A camera lens focuses by sliding a threaded ring along its axis. This part keeps that ring from turning. Heights are from the barrel's flat floor.

- Barrel: recess 41 mm across, with a 31 mm hole through the floor. Four M1.6 tapped holes, 3.6 mm deep, at 18.4 mm radius and 55, 125, 235 and 305 degrees.
- Sliding ring: two keyways 6 mm wide at 90 and 270 degrees, with floors 18.1 mm from the axis. Its rear face travels from 5 to 16.3 mm high.
- A turning sleeve of 40.6 mm bore surrounds the keyways.
- A nut 33.4 mm across hangs down to 3.2 mm high; its spanner comes through the floor's hole.
- Nothing may stand above 20.5 mm.
- Torque: 3 N m either way, anywhere in the travel.
- Greased, with some dust. 10,000 a year.

The torque is worst at full travel, where the sliding ring has almost left the keys. I make flange and keys in one piece, so no joint sits at the keys' roots: 6061-T6 is turned with a full wall, which is milled away to leave two keys, then drilled and hard anodised against sliding wear. Much of the wall becomes chips.

The keys are 5.9 mm wide in the 6 mm keyways and lie between 18.6 and 20.1 mm radius, clear of the keyway floors and the sleeve. They reach 20.3 mm high, so 4 mm stays engaged. Each then takes 3,000/(2 x 19.35) = 78 N, 15.8 mm above the flange. On a 1.5 x 5.9 mm section that is 140 MPa, against about 276 MPa yield.

The flange is 2.5 mm thick, 0.7 mm below the nut. Its 32 mm bore lets the spanner past, and four 1.8 mm holes take the screws.

The model, in CadQuery:

```python
"""Guide ring. A flange with two keys, which are what is left of a turned wall.
The barrel's floor is at z = 2, so each z here is 2 mm more than the height above the floor."""

from math import cos, radians, sin
import cadquery as cq

PLAY = 0.05  # running fits, off the shaft
EDGE, SMALL_EDGE = 0.3, 0.15
FLOOR_Z = 2
CAVITY_D = 41
GUIDE_BORE, GUIDE_TO, KEY_BORE, KEY_D, KEY_W, KEY_END = 32, 4.5, 37.2, 40.2, 6, 22.3
KEY_SCREW_R = 18.4
KEY_SCREW_ANGLE = 35
KEY_HOLE = 1.8
KEY_ANGLES = (90, 270)


def polar(r, angle):
    return r * cos(radians(angle)), r * sin(radians(angle))


KEY_SCREWS = [polar(KEY_SCREW_R, key + side * KEY_SCREW_ANGLE) for key in KEY_ANGLES for side in (-1, 1)]
KEY_TONGUE = KEY_W - 2 * PLAY

flange = (
    cq.Workplane("XY", origin=(0, 0, FLOOR_Z))
    .circle(CAVITY_D / 2 - PLAY)
    .circle(GUIDE_BORE / 2)
    .extrude(GUIDE_TO - FLOOR_Z)
    .faces("<Z").edges(cq.selectors.RadiusNthSelector(-1)).chamfer(EDGE)
    .faces("<Z").edges(cq.selectors.RadiusNthSelector(0)).chamfer(SMALL_EDGE)
)

key_plane = cq.Workplane("XY", origin=(0, 0, GUIDE_TO))
tongue = key_plane.rect(KEY_TONGUE, CAVITY_D).extrude(KEY_END - GUIDE_TO)
keys = (
    cq.Workplane("XY", origin=(0, 0, GUIDE_TO))
    .circle(KEY_D / 2)
    .circle(KEY_BORE / 2)
    .extrude(KEY_END - GUIDE_TO)
    .faces(">Z").edges().chamfer(EDGE)
    .intersect(tongue)
)

screw_holes = (
    cq.Workplane("XY", origin=(0, 0, FLOOR_Z))
    .pushPoints(KEY_SCREWS)
    .circle(KEY_HOLE / 2)
    .extrude(GUIDE_TO - FLOOR_Z)
)

result = flange.union(keys).cut(screw_holes)
```
